This is the rear door post of a machine's right-hand housing. It carries a door and props the roof's edge.

Set your datum on the hinge pin's line, with heights from the sill's top. A flat header rests on the post at 930. The housing's rear wall is 143.5 behind the hinge line. The post's outer face is flush with the housing's side, and behind it 32 mm is free, the header's depth.

The door is 850 wide and about 22 kg, and swings right back. Its two hinges are centred at 182 and 748. Each is held by two M6 screws, 20 behind the hinge line and 40 above and below its centre. The door's edge is 2.5 in front of that line, and the post should leave the same. The inside can't be reached with a spanner once the housing is closed.

We make 20 a year, for use outdoors and in dusty bays.

Open, the door pulls on its upper hinge with 22 × 9.81 × 425 / 566 = 162 N, so stiffness counts here more than strength. A channel folded from 4 mm DC01 gives that, and shows a clean flat face outside.

The face is 140 wide. It starts 2.5 behind the hinge line and ends 1 short of the rear wall. The two flanges make it 32 deep, the same as the header above, which so rests on all three sides. The length is 930.

Nobody can hold a nut inside, so the four hinge screws go into M6 clinch nuts pressed into 8.7 mm holes at 142, 222, 708 and 788. The holes are 17.5 in from the post's edge. With an 11 mm nut body and a bend radius of 4, each nut still sits on flat sheet. The nuts go in before the post is welded, while a press can reach both sides.

CAD program (build123d, mm):

```python
"""Far rear post. x runs rearward from the middle of its face, so the hinge line lies at x = -72.5; z = 0 is the sill's top."""

import functools
import math
from build123d import *

SHEET = "steel DC01"
WHITE = "#eceff2 paint"
CLINCH = {6: (8.7, 11, 4, 0.9), 8: (10.5, 12.7, 5.5, 1.4)}  # self-clinching nuts: hole, body, height, shank
NUT_HOLE = CLINCH[6][0]
BOTH = (-1, 1)
DECK_Z = 1245
WALL_BEND = 4
SILL_T = 6
HOUSING = {-1: dict(inner=640, front=-840, inset=25, roof=2400, edge=1135, crease=2275), 1: dict(inner=800, front=-920, inset=0, roof=2340, edge=1170, crease=2225)}
LIP = 40
POST_WIDTH = 140
POST_DEPTH = 32
POST_T = 4
DOOR_GAP = 5
HINGE_SPAN = 566
HINGE_SCREW = (20, 40)
COVER_SCREW_ZS = (1275, 1545, 1820, 2100)


def chained(turns):
    """A face through corners, each one point or the three points of an arc."""
    edges = [Edge.make_three_point_arc(*t) for t in turns if len(t) == 3]
    edges += [Edge.make_line(a[-1], b[0]) for a, b in zip(turns, turns[1:] + turns[:1]) if (a[-1] - b[0]).length > 1e-6]
    return Face(Wire(edges))


def rounded(*corners):
    """An outline through corners (x, y), or (x, y, radius) where they are rounded."""
    points, turns = [Vector(*c[:2]) for c in corners], []
    for k, (corner, p) in enumerate(zip(corners, points)):
        a, b = (points[k - 1] - p).normalized(), (points[(k + 1) % len(points)] - p).normalized()
        half = math.radians(a.get_angle(b)) / 2
        r = corner[2] if len(corner) > 2 else 0
        turns.append([p + a * (r / math.tan(half)), p + (a + b).normalized() * (r / math.sin(half) - r), p + b * (r / math.tan(half))] if r else [p])
    return chained(turns)


def strip(points, t, r):
    """The section of a sheet folded along this centre line, with bends of inside radius r."""
    points = [Vector(*p) for p in points]
    heads = [(b - a).normalized() for a, b in zip(points, points[1:])]
    lefts = [Vector(-h.Y, h.X) for h in heads]

    def face_line(s):
        bends = [(*tuple(p + (m + n) * (s * t / 2 / (1 + m.dot(n))))[:2], r + t * (s * m.cross(n).Z < 0)) for p, m, n in zip(points[1:], lefts, lefts[1:])]
        return [tuple(points[0] + lefts[0] * s * t / 2)[:2], *bends, tuple(points[-1] + lefts[-1] * s * t / 2)[:2]]
    return rounded(*face_line(-1), *face_line(1)[::-1])


def bores(points, d, z0, z1, plane=Plane.XY):
    add([Solid.make_cylinder(d / 2, abs(z1 - z0), Plane(plane.from_local_coords((x, y, min(z0, z1))), plane.x_dir, plane.z_dir)) for x, y in points], mode=Mode.SUBTRACT)


PIECES = {}


def listed(entry):
    """Enters a piece in the parts list under its function's name, and builds it once."""
    def register(function):
        folder = function.__name__.removeprefix("make_")
        name = folder.replace("_", " ").capitalize()
        PIECES[name] = entry if "bought" in entry else {"folder": folder, **entry}

        @functools.cache
        @functools.wraps(function)
        def build():
            part = function()
            part.label = name
            return part
        return build
    return register


def made(material, finish, **more):
    return listed({"material": material, "finish": finish, **more})


POST_FOOT = DECK_Z + SILL_T
HINGE_SCREWS = [(HINGE_SCREW[0], s * HINGE_SCREW[1]) for s in BOTH]


def post_top(side):
    return HOUSING[side]["crease"] - LIP - POST_T


def door_middle(side):
    return (POST_FOOT + post_top(side)) / 2


def post(side, cover_x=None, hinge_edge=0):
    """A channel with its face on y = 0; it may carry the cover's screws and a door's hinges."""
    x, y = POST_WIDTH / 2 - POST_T / 2, -side * POST_T / 2
    with BuildPart() as part:
        with BuildSketch():
            add(strip([(-x, -side * POST_DEPTH), (-x, y), (x, y), (x, -side * POST_DEPTH)], POST_T, WALL_BEND))
        extrude(amount=post_top(side) - POST_FOOT)
        if cover_x is not None:
            bores([(cover_x, z - POST_FOOT) for z in COVER_SCREW_ZS], NUT_HOLE, -POST_T, POST_T, Plane.XZ)
        if hinge_edge:
            x = hinge_edge * (POST_WIDTH / 2 + DOOR_GAP / 2 - HINGE_SCREW[0])
            bores([(x, door_middle(side) - POST_FOOT + s * HINGE_SPAN / 2 + dz) for s in BOTH for _, dz in HINGE_SCREWS], NUT_HOLE, -POST_T, POST_T, Plane.XZ)
    return part.part


@made(SHEET, WHITE)
def make_far_rear_post():
    return post(1, hinge_edge=-1)


result = make_far_rear_post()
```
